Two flat aluminium rails carry the wiring harness through a vehicle, each on two supports. Design the support.

It stands on an 8 mm steel base plate and is fixed from below, where the underside must stay flush. The rail, 3 mm thick and 23 wide, lies on top, with its underside 145 mm above the base plate. The rail must come off from above without loosening the support.

The harness weighs little, but a fitter may pull on it: count on 100 N sideways at the top. It works indoors. Build 1,200 a year.

A plain pillar is all that's needed, and hexagon bar gives it for a saw cut, two facing cuts and two threads. The flats let a spanner hold it while the screw underneath is tightened. Free-cutting steel taps cleanly.

The length is 145 mm, straight from the rail's height. At 14 mm across flats, the bar leaves 4 mm round the M6 thread in its foot. A 100 N pull makes 14.5 Nm there; the section round the thread has about 278 mm³, so it sees 52 MPa.

The foot is threaded 15 mm deep. A countersunk M6 × 20 passes the 8 mm plate and enters it by 12, with its head flush underneath. The top has its own M5 thread, 12 mm deep, so the rail lifts off while the pillar stays. Both holes are drilled three pitches deeper than their threads, to give the tap room.

CAD program (CadQuery, mm):

```python
"""Rail pillar."""

import math
import cadquery as cq

PITCH = {3: 0.5, 4: 0.7, 5: 0.8, 6: 1, 8: 1.25, 10: 1.5, 12: 1.75}
BASE_Z = 25
BASE_T = 8
DECK = BASE_Z + BASE_T
PILLAR_AF, PILLAR_TAPS = 14, ((5, 12), (6, 15))  # top, foot
RAIL_Z = 178


def section(points):
    """Half section (diameter, height) of a round piece."""
    return cq.Workplane("XZ").polyline([(d / 2, z) for d, z in points]).close()


def tap_drill(d):
    return round(d - PITCH[d] + 0.01, 1)


def blind_thread(d, depth):
    """A tapped hole along -Z of the origin, drilled three pitches deeper."""
    core, bottom = tap_drill(d), -depth - 3 * PITCH[d]
    hole = section([(0, 0), (0, bottom - 0.3 * core), (core, bottom), (core, -depth), (d, -depth), (d, 0)])
    return hole.revolve(360, (0, 0), (0, 1))


def pillar(top, flats=PILLAR_AF, taps=PILLAR_TAPS):
    """Hexagon pillar from the deck up to top: tapped at both ends."""
    height = top - DECK
    return (
        cq.Workplane("XY")
        .polygon(6, flats / math.cos(math.pi / 6))
        .extrude(height)
        .cut(blind_thread(*taps[1]).rotate((0, 0, 0), (1, 0, 0), 180))
        .cut(blind_thread(*taps[0]).translate((0, 0, height)))
    )


def make_rail_pillar():
    return pillar(RAIL_Z)


result = make_rail_pillar()
```
